This housing joins a robot's lower arm to its forearm. Datum: elbow axis at mid-width; x rearward, y to the far side, z up with the forearm level, pointing to −x.

Far side: an oil-filled reducer, Ø85, twelve M4 on Ø76, seated at y 31. Near side: a bearing of 50 mm bore and a seal ring between y −58 and −73, with the harness passing inside, through a cable drum pressed into a 42 mm bore between y −52 and −65. Front: a hollow reducer on an axis at z 40, body Ø64 × 28.5, flange Ø84, twelve M3 on Ø74, seated at x −65. Its motor plate takes two M5 at y −33, z −19 and 6, facing rearward at x −16. Motor and plugs are reached from behind. On top go two M6 mounting points at x −32, y ±41, z 102, and a user socket M14 × 1 at x 24, y 0, z 99.

The lower arm's cheeks start at y ±60, and its box ends 121 mm from the axis. The elbow joint peaks at 137 N m. A 10 × 32 mm stop pin at x −61.7, z 6.5 projects 12 mm from y 58, carries a 20 × 12 mm buffer and takes 3.2 kN. IP67; 3,000 a year.

Two reducers cross inside a closed shell, with a motor and wiring beside them. That calls for a core, so I cast the housing in A356 round sand in a metal die, heat treat it to T6 and mill it from six sides. The general wall is 5.5 mm.

The machined sides lie at y ±58, 2 mm off the cheeks. The whole rear is open behind a sloping face with four M4, so the motor, belt and plugs come out that way. The far reducer's pocket is 27 mm deep and ends in a small sump, with two plugged oil ways.

The stop pin needs more metal than the shell has. An ear on the far side of the neck gives it a blind bore 20 mm deep, with 5.8 mm of wall in front. The near trunnion is milled 0.02 mm under the bearing's bore, so that the bearing slides. On top are two posts with M6 threads and a boss tapped M14 × 1.

CAD program (CadQuery, mm):

```python
"""Elbow housing."""

import math
import cadquery as cq

MIDDLE = ((0, 0),)


class Bore:
    def __init__(self, face, d, top, floor, spots=MIDDLE, lead=0, island=0):
        self.face, self.d, self.top, self.floor = face, d, top, floor
        self.spots, self.lead, self.island = spots, lead, island


class Tapped:
    def __init__(self, face, d, top, floor, spots=MIDDLE, through=False, pitch=0):
        self.face, self.d, self.top, self.floor = face, d, top, floor
        self.spots, self.through, self.pitch = spots, through, pitch


class Flat:
    def __init__(self, face, size, radius, top, floor, spots=MIDDLE):
        self.face, self.size, self.radius = face, size, radius
        self.top, self.floor, self.spots = top, floor, spots


def ring(circle, count, first=0):
    """Points evenly spaced on a bolt circle."""
    return [polar(circle / 2, first + 360 * k / count) for k in range(count)]


def polar(radius, angle):
    return radius * math.cos(math.radians(angle)), radius * math.sin(math.radians(angle))


def facing(normal, origin=(0, 0, 0)):
    return cq.Plane(origin, (0, 1, 0) if normal[0] else (1, 0, 0), normal)


def leaning(origin, angle):
    """A face that looks to the rear and up by the angle."""
    return facing((math.cos(math.radians(angle)), 0, math.sin(math.radians(angle))), origin)


def zero_mark(face, top, depth, radius, angle):
    """A notch in a rim, from the radius outward. A joint is at zero when one blade drops into both its notches."""
    return Flat(face, MARK[::-1] if angle % 180 else MARK, MARK[1] / 2, top, top - depth, [polar(radius + MARK[0] / 2, angle)])


def oil_ports(origin, angles, skin, room):
    """The plugs' threads and the ways that lead from them to a gear's oil room, square to the joint's axis."""
    return [(Tapped(leaning(origin, angle), OIL_PLUG, skin + 1, skin - OIL_PLUG - 2), Bore(leaning(origin, angle), OIL_WAY, skin + 1, room - 1)) for angle in angles]


UP = facing((0, 0, 1))
NEAR = facing((0, -1, 0))
FAR = facing((0, 1, 0))
REAR = facing((1, 0, 0))
ELBOW_RISE = 40
WALL = 5.5
DRAFT, STOCK, CORNER, LEAD = 1.5, 1.5, 3, 0.5
TRUNNION_SLIP = 0.02
PITCH = {3: 0.5, 4: 0.7, 5: 0.8, 6: 1, 8: 1.25, 10: 1.5}
MARK = (9, 2)  # zero marks
OIL_PLUG, OIL_WAY = 6, 4
STOP_PIN = (10, 32)
J3_UNIT_OD, J3_UNIT_CIRCLE, J3_UNIT_COUNT = 85, 76, 12
J4_UNIT_OD, J4_UNIT_CIRCLE, J4_UNIT_BODY, J4_UNIT_DEPTH = 84, 74, 64, 28.5
HALF = 58
TRUNNION_END = 73
J3_BEARING = (50, 65, 7)
J3_SEAT = 31
J3_STOP_RADIUS = 62
J3_BUFFER = (20, 12)
J3_STOP_RISE, J3_MARK_DROP = 6, 20  # degrees of the buffer above, and of the zero marks below, the forearm's direction
BARREL, NECK, NECK_END, NECK_ROOT = 57.5, 48.5, 73, 59
ELBOW_OUTLINE, ELBOW_SIDE = ((0, 0, 54), (100, -44, 10), (100, 30, 10), (-43, 30, 10)), 56
SADDLE = (-49, 4, 44, 93)  # from, to, half width at the top, height
SADDLE_FLAP, SADDLE_SIDE = ((-44, 47, 4), (-1, 47, 4), (-1, 72, 4), (-44, 57, 4)), 57
POST_AT, POST_SPAN, POST, POST_TOP = -32, 82, 19, 103
USER_OUTLET, USER_SEAT = (24, 0), 99
ELBOW_LID = leaning((67, 0, 0), 13)
ELBOW_LID_SCREWS = [(-24, 86), (24, 86), (-47, -45), (47, -45)]
J4_FRONT, J4_SEAT = facing((-1, 0, 0), (0, 0, ELBOW_RISE)), 65
J4_PLATE_SEAT = -16
J3_STOP_AT, J3_EAR_HALF = polar(J3_STOP_RADIUS, 180 + J3_STOP_RISE), 14  # an ear on the neck's far side holds the stop pin
J3_STOP_EAR = (-NECK_END - STOCK, -44, J3_STOP_AT[1] - J3_EAR_HALF, J3_STOP_AT[1] + J3_EAR_HALF)  # its front is faced with the neck
ELBOW_FAR_FACE = Bore(FAR, 110, HALF + STOCK, HALF)
J3_POCKET = Bore(FAR, J3_UNIT_OD, HALF, J3_SEAT, lead=LEAD)
J3_THREADS = Tapped(FAR, 4, J3_SEAT, J3_SEAT - 9, ring(J3_UNIT_CIRCLE, J3_UNIT_COUNT, 15), True)
J3_SUMP = Bore(FAR, 30, J3_SEAT, J3_SEAT - 6)  # clears the wave generator's screw
J3_STOP_SEAT = Bore(FAR, 38, HALF + STOCK, HALF, [J3_STOP_AT])
J3_STOP_HOLE = Bore(FAR, STOP_PIN[0] - 0.02, HALF, HALF + J3_BUFFER[1] - STOP_PIN[1], [J3_STOP_AT], LEAD)
J3_PORTS = oil_ports((0, J3_SUMP.floor + OIL_WAY / 2 + 0.2, 0), (210, 270), ELBOW_OUTLINE[0][2] - 1, J3_SUMP.d / 2)
J3_TRUNNION_TIP = Bore(NEAR, 62, TRUNNION_END + STOCK, TRUNNION_END)
J3_TRUNNION = Bore(NEAR, 110, TRUNNION_END, HALF, lead=LEAD, island=J3_BEARING[0] - TRUNNION_SLIP)
J3_TRUNNION_BORE = Bore(NEAR, 42, TRUNNION_END, HALF - 8)
J3_TRUNNION_MOUTH = Bore(NEAR, 42.5, TRUNNION_END, TRUNNION_END - 8, lead=LEAD)  # the drum is free here, and does not swell the bearing's seat
NECK_FACE = Bore(J4_FRONT, 154, NECK_END + STOCK, NECK_END - 0.5)
J4_WELL = Bore(J4_FRONT, J4_UNIT_OD + 1, NECK_FACE.floor, J4_SEAT)
J4_BORE = Bore(J4_FRONT, J4_UNIT_BODY, J4_SEAT, J4_SEAT - J4_UNIT_DEPTH - 1, lead=LEAD)
J4_THREADS = Tapped(J4_FRONT, 3, J4_SEAT, J4_SEAT - 8.5, ring(J4_UNIT_CIRCLE, 12))
ELBOW_SEAM = Flat(ELBOW_LID, (150, 220), 40, STOCK, 0, [(0, 22)])
ELBOW_LID_THREADS = Tapped(ELBOW_LID, 4, 0, -8, ELBOW_LID_SCREWS)
J4_PLATE_THREADS = Tapped(REAR, 5, J4_PLATE_SEAT, J4_PLATE_SEAT - 13.5, [(-33, -19), (-33, 6)])
J4_PLATE_SEATS = Bore(REAR, 16, J4_PLATE_SEAT + STOCK, J4_PLATE_SEAT, J4_PLATE_THREADS.spots)
POST_THREADS = Tapped(UP, 6, POST_TOP - 1, POST_TOP - 10, [(POST_AT, -POST_SPAN / 2), (POST_AT, POST_SPAN / 2)])
POST_FACES = Bore(UP, 28, POST_TOP + 1, POST_TOP - 1, POST_THREADS.spots)
USER_FACE = Bore(UP, 36, USER_SEAT + STOCK, USER_SEAT, [USER_OUTLET])
USER_THREAD = Tapped(UP, 14, USER_SEAT, USER_SEAT - 9, [USER_OUTLET], True, 1)
ELBOW_J3_MARK = zero_mark(FAR.rotated((0, 0, -J3_MARK_DROP)), HALF, 5, 47, 180)
ELBOW_J4_MARK = zero_mark(J4_FRONT, NECK_FACE.floor, 6, NECK - 1.5, 180)


def placed(body, face, spots=MIDDLE):
    """Copies of a body, set on a face at the spots."""
    return cq.Workplane().newObject([body.val().moved(cq.Location(face) * cq.Location(cq.Vector(*spot))) for spot in spots])


def wrap(plane, circles, inset=0):
    """The outline that runs anticlockwise round circles (x, y, radius)."""
    rounds = [(x, y, r - inset) for x, y, r in circles]
    normals = [math.degrees(math.atan2(yb - ya, xb - xa) - math.acos((ra - rb) / math.dist((xa, ya), (xb, yb))))
               for (xa, ya, ra), (xb, yb, rb) in zip(rounds, rounds[1:] + rounds[:1])]
    outline = plane
    for k, (x, y, radius) in enumerate(rounds):
        turn = (normals[k] - normals[k - 1]) % 360
        offsets = [polar(radius, normals[k - 1] + turn * share) for share in (0, 0.5, 1)]
        start, middle, end = [(x + dx, y + dy) for dx, dy in offsets]
        outline = outline.lineTo(*start) if k else outline.moveTo(*start)
        outline = outline.threePointArc(middle, end)
    return outline.close()


def corners(x0, x1, y0, y1, radius):
    """The circles of a rounded rectangle, for wrap."""
    return ((x0 + radius, y0 + radius, radius), (x1 - radius, y0 + radius, radius), (x1 - radius, y1 - radius, radius), (x0 + radius, y1 - radius, radius))


def pad(face, circles, start, end, inset=0, edge=0, draft=DRAFT):
    """An outline raised from one height to another, with draft and a rounded far edge."""
    narrowing = abs(end - start) * math.tan(math.radians(draft))
    root = wrap(cq.Workplane("XY", origin=(0, 0, start)), circles, inset)
    raised = wrap(root.workplane(offset=end - start), circles, inset + narrowing).loft(ruled=True)
    if edge:
        raised = raised.faces(">Z" if end > start else "<Z").edges().fillet(edge)
    return placed(raised, face)


def spun(*points):
    """A body of revolution about z through (radius, z); a group of three points is an arc."""
    profile = cq.Workplane("XZ").moveTo(*points[0])
    last = points[0]
    for point in points[1:]:
        run = point if isinstance(point[0], tuple) else (point,)
        if math.dist(last, run[0]) > 1e-6:
            profile = profile.lineTo(*run[0])
        if len(run) == 3:
            profile = profile.threePointArc(run[1], run[2])
        last = run[-1]
    return profile.close().revolve(360, (0, 0, 0), (0, 1, 0))


def bosses(face, spots, d, start, end, edge=0):
    """Round bosses with draft, or cast pockets when subtracted."""
    tip = d / 2 - abs(end - start) * math.tan(math.radians(DRAFT))
    cone = spun((0, start), (d / 2, start), (tip, end), (0, end))
    if edge:
        cone = cone.edges(cq.selectors.RadiusNthSelector(0)).fillet(edge)
    return placed(cone, face, spots)


def machine(piece, *cuts):
    """Takes faces, bores and tapped holes out of the piece."""
    for cut in cuts:
        if isinstance(cut, Flat):
            x, y = cut.size[0] / 2, cut.size[1] / 2
            area = wrap(cq.Workplane("XY", origin=(0, 0, cut.floor)), corners(-x, x, -y, y, min(cut.radius, min(x, y) - 0.01)))
            tool = area.extrude(cut.top - cut.floor + 0.01)
        elif isinstance(cut, Tapped):
            pitch, r = cut.pitch or PITCH[cut.d], cut.d / 2
            runout = [] if cut.through else [(r - pitch / 2, cut.floor), (r - pitch / 2, cut.floor - 2 * pitch)]
            tool = spun((0, cut.top), (r, cut.top), (r, cut.floor), *runout, (0, runout[-1][1] if runout else cut.floor))
        elif cut.island:
            r = cut.island / 2
            tool = spun((r - cut.lead, cut.top), (cut.d / 2, cut.top), (cut.d / 2, cut.floor), (r, cut.floor), (r, cut.top - cut.lead))
        else:
            r = cut.d / 2
            tool = spun((0, cut.top), (r + cut.lead, cut.top), (r, cut.top - cut.lead), (r, cut.floor), (0, cut.floor))
        piece = piece.cut(placed(tool, cut.face, cut.spots))
    return piece


def blend(piece, radius, where):
    """Rounds the inside corners whose middles meet a condition."""
    solid = piece.solids().val()

    def hollow(edge):
        middle = edge.positionAt(0.5)
        if not where(*middle.toTuple()):
            return False
        normals = [face.normalAt(middle) for face in edge.ancestors(solid, "Face")]
        if normals[0].getAngle(normals[-1]) <= math.radians(30):
            return False
        return solid.isInside(middle + (normals[0] - normals[-1]).normalized() * 0.3)

    return piece.edges().filter(hollow).fillet(radius)


def trim(piece, height):
    """Cuts off what stands beyond a height over the lid's face."""
    return piece.cut(cq.Workplane(ELBOW_LID).workplane(offset=height).rect(500, 500).extrude(250))


def saddle_body(inset, edge):
    """The block across the barrel on which the two posts stand."""
    bottom, top = ELBOW_RISE + 8, SADDLE[3] - inset
    length = SADDLE[1] - SADDLE[0] - 2 * inset
    return (
        cq.Workplane("XY", origin=((SADDLE[0] + SADDLE[1]) / 2, 0, bottom))
        .rect(length, 2 * (ELBOW_SIDE - inset))
        .workplane(offset=top - bottom)
        .rect(length - 3, 2 * (SADDLE[2] - inset))
        .loft(ruled=True)
        .edges("not <Z")
        .fillet(edge)
    )


def elbow_skin():
    shoulder = ((NECK, NECK_ROOT), (BARREL - 2.8, NECK_ROOT - 4.5), (BARREL, NECK_ROOT - 12))
    barrel = spun((0, NECK_END + STOCK), (NECK, NECK_END + STOCK), shoulder, (BARREL, -95), (0, -95))
    skin = placed(barrel, J4_FRONT.rotated((0, 0, 90)))
    for side in (-1, 1):
        skin = skin.union(pad(NEAR, ELBOW_OUTLINE, 0, side * ELBOW_SIDE, edge=6))
    skin = (
        skin.union(saddle_body(0, 5))
        .union(bosses(UP, POST_THREADS.spots, POST, 66, POST_TOP))
        .union(bosses(UP, [USER_OUTLET], 21, 90, USER_SEAT + STOCK))
        .union(bosses(NEAR, MIDDLE, 100, 44, HALF + STOCK))
        .union(bosses(FAR, MIDDLE, 100, 44, HALF + STOCK))
        .union(bosses(NEAR, MIDDLE, J3_BEARING[0] + 4, HALF, TRUNNION_END + STOCK))
        .cut(bosses(FAR, MIDDLE, J3_UNIT_OD - 2 * STOCK, HALF + 2, J3_SEAT + STOCK, 2))
    )
    skin = trim(skin, STOCK)
    skin = blend(skin, 3, lambda x, y, z: -58 < x < -50 and z < 25 and abs(y) < 54)
    skin = blend(skin, 2, lambda x, y, z: z > 56)
    for side in (-1, 1):
        skin = skin.union(pad(NEAR, SADDLE_FLAP, side * 45, side * SADDLE_SIDE, edge=3))
    return skin.union(pad(FAR, corners(*J3_STOP_EAR, CORNER), WALL, HALF + STOCK, draft=1))


def elbow_core():
    barrel = spun((0, 53), (BARREL - WALL - 8, 53), (BARREL - WALL, 45), (BARREL - WALL, -100), (0, -100))
    core = placed(barrel, J4_FRONT.rotated((0, 0, 90)))
    for side in (-1, 1):
        core = core.union(pad(NEAR, ELBOW_OUTLINE, 0, side * (ELBOW_SIDE - WALL), WALL, edge=2.5))
    core = (
        core.union(saddle_body(WALL, CORNER))  # the saddle's shoulders are hollow
        .cut(bosses(FAR, MIDDLE, J3_UNIT_OD + 16, HALF, J3_THREADS.floor))
        .cut(bosses(ELBOW_LID, ELBOW_LID_SCREWS, 15, 30, -14))
    )
    for y, z in J4_PLATE_THREADS.spots:
        core = core.cut(pad(REAR, corners(-60, y, z - 3, z + 3, 2), -60, J4_PLATE_SEAT - 6, draft=0))
    core = (
        core.cut(bosses(REAR, J4_PLATE_THREADS.spots, 14, -60, J4_PLATE_SEAT + STOCK))
        .union(bosses(J4_FRONT, MIDDLE, J4_UNIT_BODY - 2 * STOCK, 50, NECK_END + 22))
        .union(bosses(NEAR, MIDDLE, J3_TRUNNION_BORE.d - 2, HALF - 10, TRUNNION_END + 20))
    )
    return trim(core, 18)


elbow = elbow_skin().cut(elbow_core())
elbow = machine(elbow, ELBOW_FAR_FACE, J3_POCKET, J3_SUMP, J3_THREADS, J3_TRUNNION_TIP, J3_TRUNNION, J3_TRUNNION_BORE, J3_TRUNNION_MOUTH)
elbow = machine(elbow, NECK_FACE, J4_WELL, J4_BORE, J4_THREADS, ELBOW_SEAM, ELBOW_LID_THREADS, J4_PLATE_SEATS, J4_PLATE_THREADS)
elbow = machine(elbow, POST_FACES, POST_THREADS, USER_FACE, USER_THREAD, J3_STOP_SEAT, J3_STOP_HOLE)
elbow = machine(elbow, ELBOW_J3_MARK, ELBOW_J4_MARK, *J3_PORTS[0], *J3_PORTS[1])

result = elbow
```
